The lid of a tracked robot's hull, needed 25 times a year, also carries its 10 kg arm and moments of some 90 N m. From the hull's middle, the 270 mm wide hull is level for 205 mm each way at 156.5 mm above ground, then slopes straight to 103 mm at its ends, 272 mm out; twelve M4 screws go into rails 127 mm to each side, at 70 mm pitch. The arm's closed base frame, 200 mm wide, covers the lid from 10 mm behind the middle to 212 ahead, on ten M4 screws and two 4 mm dowels on the centre line at -6 and +196 mm. The arm turns about an axis at +120, and its gear motor hangs below on a 13 mm boss at +66; that distance must hold within 0.2 mm. A sealed radio box is welded on behind the frame, and carrying handles sit on both slopes, in the rain. On the arm's axis a slip ring hangs below a 24 mm hole, on three M3 screws. The M12 main switch goes through the rear slope, 110 mm to the left and 52 mm up from its lower edge. Leads pass through two 20 mm grommet holes, one inside the frame and one inside the radio box, and through an M12 gland behind the box.

One sheet can be lid, arm seat and gear plate if its holes are true. I use 2.5 mm 5052-H32, laser cut, with two bends of 38.6 degrees at 6 mm inside radius. The alloy also takes the radio box's weld.

The gears' distance depends on the motor's boss and the frame's dowels. Their three holes, one of 13 mm and two of 4 mm, are therefore reamed in one jig, while every screw hole has clearance. Sheet of this thickness would flex under 90 N m by itself; the base frame, screwed down at ten points, stiffens it where the arm stands.

Five windows under the frame and the radio box take out about 0.15 kg. They lie inside those closed housings, so rain can't reach them. Small parts on top are held by M3 clinch nuts, as the sheet is thin for threads.

CAD program (build123d, mm):

```python
"""Deck."""

import math
from collections import namedtuple
from types import SimpleNamespace as Sizes
from build123d import *

HULL_X = 135
WALL_T = 3
SKIN_T = 2.5
HULL_IN = HULL_X - WALL_T
YAW_Y = 120  # the turret stands this far ahead of the middle
HULL_END = 272
NOSE_Z = 103
DECK_END = 205
WALL_TOP = 156.5
DECK_Z = WALL_TOP + SKIN_T
DECK_R = 6
RAIL_W = 10
DECK_PITCH = 70
DECK_BOLT_Y = [(k - 2.5) * DECK_PITCH for k in range(6)]
SLOPE_ANGLE = math.degrees(math.atan2(WALL_TOP - NOSE_Z, HULL_END - DECK_END))
BAIL_UP = 56
BLOCK_X = 81
BLOCK_BOLT = 10.5
SWITCH_AT = (-110, 52)
PROCESSOR = Sizes(size=(100, 72, 22), at=(-38, -58), bolts=[(-45, 0), (45, 0)])
RADIO = Sizes(size=(50, 84, 16), at=(58, -64), bolts=[(0, -37), (0, 37)])
BASE_X = 100
BASE_Y = (-10, 212)
BAR_T = 8
SIDE_BOLT_Y, END_BOLT_X, END_BAR_Y = (-90, 0, 90), (-40, 40), (BASE_Y[0] + BAR_T / 2, 196)
DECK_WINDOWS = [(57, 96, 54, 176), (-34, 170, 104, 32), (-34, 22, 104, 32), (*PROCESSOR.at, 72, 56), (*RADIO.at, 36, 56)]  # under the arm base and the radio box: middle and size
YAW_BORE = 24
DOWEL_D = 4
YAW_MODULE = 1.5
YAW_TEETH = 54
PINION_TEETH = 18
PINION_Y = YAW_Y - YAW_MODULE * (YAW_TEETH + PINION_TEETH) / 2
YAW_MOTOR = Sizes(box=(58, 40, 33), end=18, d=31.5, can=52, shaft=8, flat=7, out=15, boss=13, deep=6, bolts=[(u, v) for u in (-35, 13) for v in (-15, 15)])
READER_X = -36
READER_PORT_X = -62
DECK_PORT, GLAND_AT = (10, -118), (-90, -189)
DECK_GROMMET, DECK_GLAND = Sizes(hole=20, bore=14, panel=3, od=24, lip=2), Sizes(thread=12, pitch=1.5, across=15, high=16, bore=6.2)
CAPSULE = Sizes(d=22, length=48, flange=44.5, flange_t=2.5, pcd=35, rotor=8, stub=12)  # the slip ring under the turret
PITCH = {3: 0.5, 4: 0.7, 5: 0.8, 8: 1.25}
CLEARANCE = {3: 3.4, 4: 4.5, 5: 5.5}
CLINCH = {3: (4.2, 6.3, 1.5), 4: (5.4, 7.9, 2), 5: (6.4, 8.7, 2)}  # self-clinching nuts: hole, body, height
LEAD_IN = 0.5
REAM = 0.25
UP = (0, 0, 1)
DOWN = (0, 0, -1)


def polar(r, angle):
    return r * math.cos(math.radians(angle)), r * math.sin(math.radians(angle))


def ring(r, count, start=0):
    return [polar(r, start + k * 360 / count) for k in range(count)]


def wrapped(circles):
    """The face inside a line drawn tight, anticlockwise, round circles (x, y, r); a negative r is a hollow, 0 a corner."""
    runs = []
    for (x0, y0, r0), (x1, y1, r1) in zip(circles, circles[1:] + circles[:1]):
        span = Vector(x1 - x0, y1 - y0)
        along = span.normalized().rotate(Axis.Z, math.degrees(math.asin((r1 - r0) / -span.length)))
        out = Vector(along.Y, -along.X)
        runs.append((Vector(x0, y0) + out * r0, Vector(x1, y1) + out * r1, along))
    edges = []
    for (start, end, along), (following, _, _) in zip(runs, runs[1:] + runs[:1]):
        edges.append(Edge.make_line(start, end))
        if (following - end).length > 1e-6:
            edges.append(Edge.make_tangent_arc(end, along, following))
    return Face(Wire(edges))


def corner_circles(corners):
    """Corners (x, y) or (x, y, radius) as the circles that round them."""
    circles = []
    for before, corner, after in zip(corners[-1:] + corners[:-1], corners, corners[1:] + corners[:1]):
        at, r = Vector(*corner[:2]), corner[2] if len(corner) > 2 else 0
        a, b = (Vector(*before[:2]) - at).normalized(), (Vector(*after[:2]) - at).normalized()
        centre = at + (a + b).normalized() * (r / math.sin(math.radians(a.get_angle(b)) / 2)) if r else at
        circles.append((centre.X, centre.Y, math.copysign(r, b.cross(a).Z)))
    return circles


def outline(corners):
    """A polygon with rounded corners."""
    area = sum(a[0] * b[1] - b[0] * a[1] for a, b in zip(corners, corners[1:] + corners[:1]))
    return wrapped(corner_circles(corners if area > 0 else corners[::-1]))


def folded(line, thickness, radius):
    """The section of a bent sheet that lies to the left of a line."""
    points = [Vector(*p) for p in line]
    ways = [(b - a).normalized() for a, b in zip(points, points[1:])]
    near, far = [], []
    for point, before, after in zip(points, ways[:1] + ways, ways + ways[-1:]):
        turn, left = before.cross(after).Z, Vector(0, 0, 1).cross(before + after) / (1 + before.dot(after))
        radii = (0, 0) if abs(turn) < 1e-9 else (radius + thickness, radius) if turn > 0 else (radius, radius + thickness)
        near.append((point.X, point.Y, radii[0]))
        far.append((point.X + left.X * thickness, point.Y + left.Y * thickness, radii[1]))
    return outline(near + far[::-1])


def section(profile):
    """The half section (r, z) of a turned piece; a third number chamfers that corner."""
    points = []
    for before, corner, after in zip(profile[-1:] + profile[:-1], profile, profile[1:] + profile[:1]):
        at = Vector(corner[0], 0, corner[1])
        points += [at + (Vector(p[0], 0, p[1]) - at).normalized() * corner[2] for p in (before, after)] if len(corner) > 2 else [at]
    return Face(Wire.make_polygon(points))


Bore = namedtuple("Bore", "kind at along d depth sink", defaults=[0])


def plain(at, along, d, depth):
    return Bore("plain", at, along, d, depth)


def clear(at, along, m, depth):
    return plain(at, along, CLEARANCE[m], depth)


def clinched(at, along, m, depth):
    """The hole of a self-clinching nut."""
    return plain(at, along, CLINCH[m][0], depth)


def reamed(at, along, d, depth):
    return Bore("reamed", at, along, d, depth, d + 2 * LEAD_IN)


def seat(at, along):
    """The place of a screw or tool that enters at a point, going along."""
    return Location(Plane(origin=at, z_dir=-Vector(along)))


def drill(holes):
    """Cuts a list of holes in the piece that is being built."""
    cutters = []
    for hole in holes:
        r = hole.d / 2
        profile = [(0, 0), (hole.sink / 2, 0), (r, r - hole.sink / 2)] if hole.sink else [(0, 0), (r, 0)]
        profile.append((r, -hole.depth))
        if hole.kind in ("blind", "dowel"):
            core, floor = (r - PITCH[hole.d] / 2, hole.depth + 2 * PITCH[hole.d]) if hole.kind == "blind" else (r - REAM / 2, hole.depth + LEAD_IN)
            profile += [(core, -hole.depth), (core, -floor), (0, -floor - 0.6 * core)]
        else:
            profile.append((0, -hole.depth))
        cutters.append(seat(hole.at, hole.along) * Solid.revolve(section(profile), 360, Axis.Z))
    add(cutters, mode=Mode.SUBTRACT)


SLOPE = Pos(0, -HULL_END, NOSE_Z) * Rot(SLOPE_ANGLE, 0, 0) * Pos(0, 0, SKIN_T)  # on the rear slope: y up it, z out of it
SLOPES = [SLOPE, Rot(0, 0, 180) * SLOPE]
BASE_MID = sum(BASE_Y) / 2
BASE_BOLTS = ([(u * (BASE_X - BAR_T / 2), BASE_MID + y) for u in (-1, 1) for y in SIDE_BOLT_Y]
              + [(x, y) for y in END_BAR_Y for x in END_BOLT_X])
DECK_BOLTS = [(u * (HULL_IN - RAIL_W / 2), y) for u in (-1, 1) for y in DECK_BOLT_Y]
BLOCK_BOLTS = [(u * BLOCK_X, BAIL_UP + v * BLOCK_BOLT) for u in (-1, 1) for v in (-1, 1)]
YAW_MOTOR_BOLTS = [(u, PINION_Y + v) for u, v in YAW_MOTOR.bolts]
READER_BOLTS = [(READER_X, YAW_Y + v * 22) for v in (-1, 1)]
CAPSULE_BOLTS = ring(CAPSULE.pcd / 2, 3, 90)
BASE_DOWELS = [(0, y) for y in END_BAR_Y]


def module_bolts(*modules):
    return [(m.at[0] + u, m.at[1] + v) for m in modules for u, v in m.bolts]


def slope_hole(slope, at, d):
    mouth = (slope * Pos(*at)).position
    return plain(tuple(mouth), tuple((slope * Pos(*at, -1)).position - mouth), d, SKIN_T)


DECK_NUTS, DECK_PORTS = module_bolts(PROCESSOR, RADIO) + READER_BOLTS, [DECK_PORT, (READER_PORT_X, YAW_Y)]
DECK_LINE = [(-HULL_END, NOSE_Z), (-DECK_END, WALL_TOP), (DECK_END, WALL_TOP), (HULL_END, NOSE_Z)]
DECK_FITS = [reamed((0, PINION_Y, WALL_TOP), UP, YAW_MOTOR.boss, SKIN_T)] + [reamed((*at, DECK_Z), DOWN, DOWEL_D, SKIN_T) for at in BASE_DOWELS]
DECK_HOLES = ([clear((*at, DECK_Z), DOWN, 4, SKIN_T) for at in DECK_BOLTS + BASE_BOLTS + YAW_MOTOR_BOLTS]
              + [clinched((*at, DECK_Z), DOWN, 3, SKIN_T) for at in DECK_NUTS] + [plain((*at, DECK_Z), DOWN, DECK_GROMMET.hole, SKIN_T) for at in DECK_PORTS]
              + [plain((*at, DECK_Z), DOWN, d, SKIN_T) for at, d in (((0, YAW_Y), YAW_BORE), (GLAND_AT, DECK_GLAND.thread + 0.2))] + [clinched((x, YAW_Y + y, DECK_Z), DOWN, 3, SKIN_T) for x, y in CAPSULE_BOLTS]
              + [slope_hole(slope, at, CLEARANCE[4]) for slope in SLOPES for at in BLOCK_BOLTS] + [slope_hole(SLOPE, SWITCH_AT, 12.2)] + DECK_FITS)
YAW_MOTOR.name = "worm gear motor 24 V 10 rpm, 3.5 N m, 58 x 40, shaft 8 x 15 mm"
CAPSULE.name = "flanged capsule slip ring 22 mm, 4 ways of 5 A and 24 of 2 A, with 2 m of wire on its rotor"

with BuildPart() as deck:
    with BuildSketch(Plane.YZ):
        add(folded(DECK_LINE, SKIN_T, DECK_R))
    extrude(amount=HULL_X, both=True)
    with BuildSketch(Plane.XY.offset(WALL_TOP)):
        for x, y, *size in DECK_WINDOWS:
            with Locations((x, y)):
                RectangleRounded(*size, 8)
    extrude(amount=SKIN_T, mode=Mode.SUBTRACT)
    drill(DECK_HOLES)

result = deck.part
```
